A lifting drive stands on the 15 mm base plate of a mast, which is also the ceiling of a spray booth. This part lies between them and holds the gearbox and two guide rods.

Datum: the lifting rod's axis on the base plate's top; y runs backward.

- Gearbox foot 144 x 172 mm, centred at y = 160, with four M10 screws on 122 x 130 mm.
- Two 20 mm guide rods stand at x = ±50, y = 266, each on an M10 stud.
- No hole may go through the base plate here.
- A round flange of 74 mm radius surrounds the datum. Mast posts begin at x = ±125, and the rear cover stands at y = 300.
- The chains pull upward 51 mm behind the gearbox's middle, with up to 6.3 kN when the brake closes.
- Oil may drip from the gearbox. A drip tray of 1.5 mm sheet, 208 x 186 mm, lies between its foot and this part and is held by the same four screws.
- 40 a year.

The base plate must stay closed, so the threads belong in a separate pad that is welded on top of it. I cut it by laser from 15 mm S235, then drill and tap it. That depth gives an M10 screw ten turns at most.

The pull is shared by four screws, 1,575 N each. Its offset adds 6,300 x 51 / 130 / 2 = 1,236 N to each of the rear pair. So a screw sees about 2.8 kN, or 48 MPa in an M10.

The pad measures 236 x 214 mm. Its front edge lies at y = 76, 2 mm clear of the round flange, its sides stay 7 mm from the posts, and it runs back to y = 290 to take the guide rods' studs as well. Gearbox and guides thus get their places from one drilled piece. There is an 80 x 120 mm window in the middle. A 5 mm weld bead would foul the round flange, so the middle 80 mm of the front edge must stay unwelded.

The model, in build123d:

```python
"""Drive pad."""

import math
from build123d import *

PAD_T = 15
SHAFT_Y = 160
REDUCER_BOLTS = (122, 130)
WEIGHT_GUIDES = [(-50, 266), (50, 266)]


def four(wide, long, x=0, y=0):
    return [(x + i * wide / 2, y + j * long / 2) for i in (-1, 1) for j in (-1, 1)]


def outline(points):
    """A face through corners (x, y). A third number rounds the corner, or chamfers it if negative."""
    spots, runs = [Vector(p[0], p[1]) for p in points], []
    for k, (corner, point) in enumerate(zip(spots, points)):
        size = point[2] if len(point) > 2 else 0
        a, b = (spots[k - 1] - corner).normalized(), (spots[(k + 1) % len(spots)] - corner).normalized()
        half = math.radians(a.get_angle(b)) / 2
        back = size / math.tan(half) if size > 0 else -size
        crown = corner + (a + b).normalized() * (size / math.sin(half) - size) if size > 0 else None
        runs.append((corner + a * back, crown, corner + b * back))
    edges = []
    for (start, crown, end), following in zip(runs, runs[1:] + runs[:1]):
        if crown is not None:
            edges.append(Edge.make_three_point_arc(start, crown, end))
        elif (end - start).length > 1e-6:
            edges.append(Edge.make_line(start, end))
        if (following[0] - end).length > 1e-6:
            edges.append(Edge.make_line(end, following[0]))
    face = Face(Wire(edges))
    return face if face.normal_at().Z > 0 else -face


def pierce(spots, diameter):
    """Round holes in the open sketch."""
    with Locations(*spots):
        Circle(diameter / 2, mode=Mode.SUBTRACT)


with BuildPart() as pad:
    with BuildSketch():
        add(outline([(-118, 76, 8), (118, 76, 8), (118, 290, 8), (-118, 290, 8)]))
        with Locations((0, SHAFT_Y)):
            RectangleRounded(80, 120, 15, mode=Mode.SUBTRACT)
        pierce(four(*REDUCER_BOLTS, y=SHAFT_Y) + WEIGHT_GUIDES, 10)
    extrude(amount=PAD_T)

result = pad.part
```
